- One of a pair of side plates that join a display boom to its swivels, one pair at each end. The boom is a parallelogram with gas springs. The far pair hangs upside down, but the level link stays above the boom at both ends.
- Datum: the boom's pivot pin. All pins are 16.
- Level link's pin: 45 above the boom pin, up to 3 kN.
- Gas springs' foot pin, first pair only: 85 below, 10 kN nearly level, shared by the pair.
- A plate 108 square, square to the cheeks, closes the pair toward the swivel; its near face lies 72 from the boom pin.
- The spring eyes measure 65 over both and lie between the cheeks. The boom leaves 91 outside them.
- 800 a year. Play at the pins shows as nodding screens.

To use one plate at both ends, I give it the link's hole twice, 45 above and 45 below the boom pin. The spring's hole at 85 is simply unused at the far end. That makes 800 alike in place of two kinds.

Between the 65 of the spring eyes and the 91 of the boom, 13 remains a side; a 12 plate leaves running room. The outline follows the bending moment: a nose of radius 22 round the spring pin, widening to 90 where it is welded to the end plate, which leaves 9 at each side for the weld. At the boom pin the plate is 69 wide, less the hole, and 4.9 kN x 85 mm gives about 45 MPa, easy for S235.

It is laser-cut. The holes are drilled and reamed to 16 in line, through both cheeks, only after welding; weld distortion would otherwise tilt the pins.

The model, in CadQuery:

```python
"""Knuckle cheek. It serves both ends of the boom, so it has the link's hole both ways up."""

import math
import cadquery as cq

KNUCKLE_W = 90
KNUCKLE_T = 12
KNUCKLE_H = 72
KNUCKLE_NOSE = 22
LINK_RISE = 45
PIVOT_D = 16
STRUT_DROP = 85

# the round nose is about the strut's pivot, and the flanks run tangent to it from the top corners
x, half = STRUT_DROP + KNUCKLE_H, KNUCKLE_W / 2
lean = math.atan2(half, x) + math.acos(KNUCKLE_NOSE / math.hypot(x, half))
nose_x = KNUCKLE_NOSE * math.sin(lean)
nose_z = KNUCKLE_NOSE * math.cos(lean) - STRUT_DROP

cheek = (
    cq.Workplane("XZ")
    .moveTo(-half, KNUCKLE_H)
    .lineTo(-nose_x, nose_z)
    .threePointArc((0, -STRUT_DROP - KNUCKLE_NOSE), (nose_x, nose_z))
    .lineTo(half, KNUCKLE_H)
    .close()
    .extrude(KNUCKLE_T / 2, both=True)
    .faces("<Y")
    .workplane(origin=(0, 0, 0))
    .pushPoints([(0, z) for z in (LINK_RISE, 0, -LINK_RISE, -STRUT_DROP)])
    .hole(PIVOT_D)
)

result = cheek
```
